- Middle floor of a robot; 60 a year. Datum: body axis, y to the rear.
- Posts, M6: below (±124, -125), (±92, 148); above (±108, ±64). A shove puts 120 N sideways on the upper four, 354 mm up.
- Boards, M3, 9 mm above the deck: (-78.65, 74.84), (78.83, 51.98), (-78.65, -80.1), (78.83, -80.1); (-199/-121, ±56); (-68/44, 150/216); (±30, -137/-99).
- Boxes, M4: (160, ±66), (-165/-105, 138), (66, 152/208).
- Hung below: connectors, M3, (±30.5/±49.5, -87); service panel, M4, (±33, 200/222).
- Skirts: tongues 24 x 5 at R228 and M4 screws at R217, at ±30, ±60, ±120 and ±150° from the front.
- Cable grommets, 32 mm holes: (-150, -90), (-140, 100), (135, 140).
- A fanless 25 W computer in the middle needs air from below. Skirts leave R255.

With this many positions to hold, a laser-cut sheet is the obvious part: 3 mm aluminium, a disc of 240 mm radius, which stays 15 mm inside the skirts.

Each fixing gets the hole that its hardware needs: 6.6 mm for post screws, 4.2 mm for clinched standoffs, 5.4 mm for clinch nuts. Units hung below screw into threads tapped in the sheet, M3 and M4.

The skirt slots are 25 x 5.6 mm, so a tongue finds its way in and then fixes the skirt's radius. They leave about 9 mm of metal to the rim.

A 130 mm square window under the computer lets warm air rise past it. Two more, 54 x 90 mm, lie under the units at either side. All windows have round corners, 12 or 20 mm, so that no crack starts there when the upper posts are shoved.

The model, in CadQuery:

```python
"""Deck."""

import math
import cadquery as cq

SERVICE_SCREWS = [(x, -y) for x in (-33, 33) for y in (200, 222)]
TAB_W = 24
TONGUE_R = 228
TONGUE_T = 5
WAIST_SCREW_R = 217
WAIST_TAB_ANGLES = (-30, 30, 60, 120, 150, 210, 240, 300)
SHEET = 3
DECK_R = 240
LOWER_POSTS, UPPER_POSTS = [(x * s, y) for x, y in ((124, -125), (92, 148)) for s in (-1, 1)], (108, 64)  # the battery slides out between the front two
POWER_BOARD = ((-12, 183), (112, 66))
MOTION_BOARD = ((-160, 0), (78, 112))
ROUTER, AMPLIFIER, GRABBER, CHARGE_FUSE = ((160, 0), (0, 132)), ((0, -118), (60, 38)), ((-135, 138), (60, 0)), ((66, 180), (0, 56))
COMPUTER_W = 170
COMPUTER_HOLES = [(x - COMPUTER_W / 2, COMPUTER_W / 2 - y) for x, y in ((6.35, 10.16), (163.83, 33.02), (6.35, 165.1), (163.83, 165.1))]  # Mini-ITX, from the rear corner
CONNECTORS = ((40, -107), (-40, -107))
CONNECTOR_HOLES = ((0, 20), (19, 0))
GROMMETS, GROMMET_D = ((-150, -90), (-140, 100), (135, 140)), 32
CLEAR = {2: 2.4, 2.5: 2.9, 3: 3.4, 4: 4.5, 5: 5.5, 6: 6.6}
CLINCH_HOLE, STANDOFF_HOLE = {4: 5.4, 6: 8.7}, 4.2


def ring(r, angles):
    """Points on a circle, by their angle from the front (-Y)."""
    return [(r * math.sin(math.radians(a)), -r * math.cos(math.radians(a))) for a in angles]


def four(x, y):
    return [(x * i, y * j) for j in (-1, 1) for i in (-1, 1)]


def fixings(centre, pitch):
    return sorted({(centre[0] + x, centre[1] + y) for x, y in four(pitch[0] / 2, pitch[1] / 2)})


WAIST_SCREWS = ring(WAIST_SCREW_R, WAIST_TAB_ANGLES)
DECK_NUTS = [p for held in (ROUTER, GRABBER, CHARGE_FUSE) for p in fixings(*held)]
DECK_STANDOFFS = COMPUTER_HOLES + fixings(*MOTION_BOARD) + fixings(*POWER_BOARD) + fixings(*AMPLIFIER)
DECK_TAPS = [(x + u, y + v) for x, y in CONNECTORS for u, v in fixings(*CONNECTOR_HOLES)]
SERVICE_TAPS = [(x, -y) for x, y in SERVICE_SCREWS]


def window(points, x, y, r):
    return cq.Workplane("XY").pushPoints(points).rect(x, y).extrude(SHEET).edges("|Z").fillet(r)


plate = (
    cq.Workplane("XY")
    .circle(DECK_R)
    .extrude(SHEET)
    .cut(window([(0, 0)], 130, 130, 20))  # air rises past the computer
    .cut(window([MOTION_BOARD[0], ROUTER[0]], 54, 90, 12))
)

slot = cq.Workplane("XY").center(0, -TONGUE_R).rect(TAB_W + 1, TONGUE_T + 0.6).extrude(SHEET)
for a in WAIST_TAB_ANGLES:
    plate = plate.cut(slot.rotate((0, 0, 0), (0, 0, 1), a))

for points, d in (
    (GROMMETS, GROMMET_D),
    (LOWER_POSTS + four(*UPPER_POSTS), CLEAR[6]),
    (WAIST_SCREWS, CLEAR[4]),
    (DECK_TAPS, 3),
    (SERVICE_TAPS, 4),
    (DECK_STANDOFFS, STANDOFF_HOLE),
    (DECK_NUTS, CLINCH_HOLE[4]),
):
    plate = plate.cut(cq.Workplane("XY").pushPoints(points).circle(d / 2).extrude(SHEET))

result = plate
```
